Design a tank for at least 16 L of hypochlorous acid or dilute peroxide in a driving robot. The datum is the centre of its underside, x forward. It has 192 mm of height, between walls 360 mm apart. At the rear left a finger scoop hangs into this room: behind x = -126, from y = 55 to 115, only 184 mm are free. Posts 12 mm across flats stand at (±158, ±158). An 86 mm mast socket and a fog duct pass up the middle. In front, a gauge 48 mm wide begins at x = 150 and needs 12 mm ports 22 and 159 mm up. Behind, a switch reaches in to x = -155, 146 mm up. The top needs a 74 mm filler hole at (-96, -70) and a 20 mm float hole at (-40, 100). The floor needs 16 mm outlets at (121, 58) and (-105, 79). 300 a year.

A hollow body with a tube through its middle, at 300 a year, points to rotational moulding: the tool is simple, and HDPE stands the liquid. The wall is 4 mm. The tank parts at half height, with 1 degree of draft both ways and 12 mm edges.

It is 344 mm square and 181 mm high, which leaves 3 mm under the scoop. Corners of 76 mm radius pass the posts with 4.8 mm to spare. The chimney is 92 mm at its narrowest, 3 mm clear of the socket all round. Channels 24 mm deep in front and behind make room for gauge and switch. Inside, about 958 cm² times 17.3 cm, less the rounded edges, holds 16.5 L. All openings are cut after moulding, so their places don't depend on shrinkage.

The part in build123d (millimetres):

```python
"""Tank."""

import math
from build123d import *

DRAFT = 1  # degrees on the upright walls
LEAN = math.tan(math.radians(DRAFT))
TANK_DECK_TOP = 578


def polar(r, angle):
    return r * math.cos(math.radians(angle)), r * math.sin(math.radians(angle))


PROBE_HOLE_D = 20
TANK_DRAIN_ANGLE = 143
TANK_DRAIN_R = 132
TANK_DRAIN = polar(TANK_DRAIN_R, TANK_DRAIN_ANGLE)
PUMP = (146, 46)
PUMP_BARB_Y = 12
PUMP_BARB_X = -25
FEED, PUMP_OUT = [(PUMP[0] + PUMP_BARB_X, PUMP[1] + way * PUMP_BARB_Y) for way in (1, -1)]
TANK_HALF, TANK_CORNER, TANK_EDGE, TANK_WALL, CHIMNEY_D, MAT_T = 172, 76, 12, 4, 92, 6  # 4.8 clear of the posts
TANK_Z, TANK_TOP = TANK_DECK_TOP + MAT_T, 765  # 16.5 L to the roof
CHANNEL_X, CHANNEL_FLOOR, CHANNEL_MOUTH, CHANNEL_R = 148, 56, 84, (8, 16)  # for the gauge in front, and for the stop switch behind
GAUGE_PORTS = (606, 743)
GAUGE_HOLE_D = 12
FILLER = (-96, -70)
FILLER_D = 74
TANK_PROBE = (-40, 100)
SPIGOT_D = 16
TANK_PORTS = [FEED, TANK_DRAIN]


def outline(points, plane=Plane.XZ):
    """A sketch through points; a third number rounds that corner."""
    with BuildSketch(plane) as sketch:
        Polygon(*[p[:2] for p in points], align=None)
        for p in points:
            if len(p) > 2 and p[2] > 0:
                fillet(sketch.vertices().sort_by_distance(p[:2])[0], p[2])
    return sketch.sketch


def level(part, z):
    return part.edges().filter_by(lambda e: all(abs((e @ t).Z - z) < 1e-3 for t in (0, 0.5, 1)))


def radial(angle, r, z, rise=0):
    """A plane at r from the robot's axis whose z points outward, raised by rise; its y is up."""
    out, up = math.cos(math.radians(rise)), math.sin(math.radians(rise))
    return Plane((*polar(r, angle), z), x_dir=(*polar(1, angle + 90), 0), z_dir=(*polar(out, angle), up))


GAUGE_HOLES = [radial(0, CHANNEL_X - abs(z - (TANK_Z + TANK_TOP) / 2) * LEAN, z) for z in GAUGE_PORTS]


def tank_plan():
    floor_r, mouth_r = CHANNEL_R
    front = [(TANK_HALF, -TANK_HALF, TANK_CORNER), (TANK_HALF, -CHANNEL_MOUTH / 2, mouth_r), (CHANNEL_X, -CHANNEL_FLOOR / 2, floor_r)]
    front += [(x, -y, r) for x, y, r in reversed(front)]
    return outline(front + [(-x, -y, r) for x, y, r in front], Plane.XY)


def tank_form(inset=0):
    """It parts at half height; the fog duct rises through its chimney."""
    height = TANK_TOP - TANK_Z
    rows = [(z, inset + abs(z - height / 2) * LEAN) for z in (inset, height / 2, height - inset)]
    with BuildPart() as form:
        with BuildSketch(Plane.XY.offset(height / 2)):
            add(tank_plan())
            if inset:
                offset(amount=-inset)
        extrude(amount=height / 2 - inset, both=True, taper=DRAFT)
        revolve(outline([(0, inset), *((CHIMNEY_D / 2 + step, z) for z, step in rows), (0, height - inset)]), Axis.Z, mode=Mode.SUBTRACT)
        fillet(level(form, inset) + level(form, height - inset), TANK_EDGE - inset)
    return form.part


with BuildPart() as tank:
    add(tank_form())
    add(tank_form(TANK_WALL), mode=Mode.SUBTRACT)
    for place, z, d in ((FILLER, TANK_TOP - TANK_Z, FILLER_D), (TANK_PROBE, TANK_TOP - TANK_Z, PROBE_HOLE_D), *((port, 0, SPIGOT_D) for port in TANK_PORTS)):
        with Locations((*place, z)):
            Hole(d / 2, 1.5 * TANK_WALL)
    with Locations((0, 0, -TANK_Z)), Locations(*GAUGE_HOLES):
        Hole(GAUGE_HOLE_D / 2, 1.5 * TANK_WALL)

result = tank.part
```
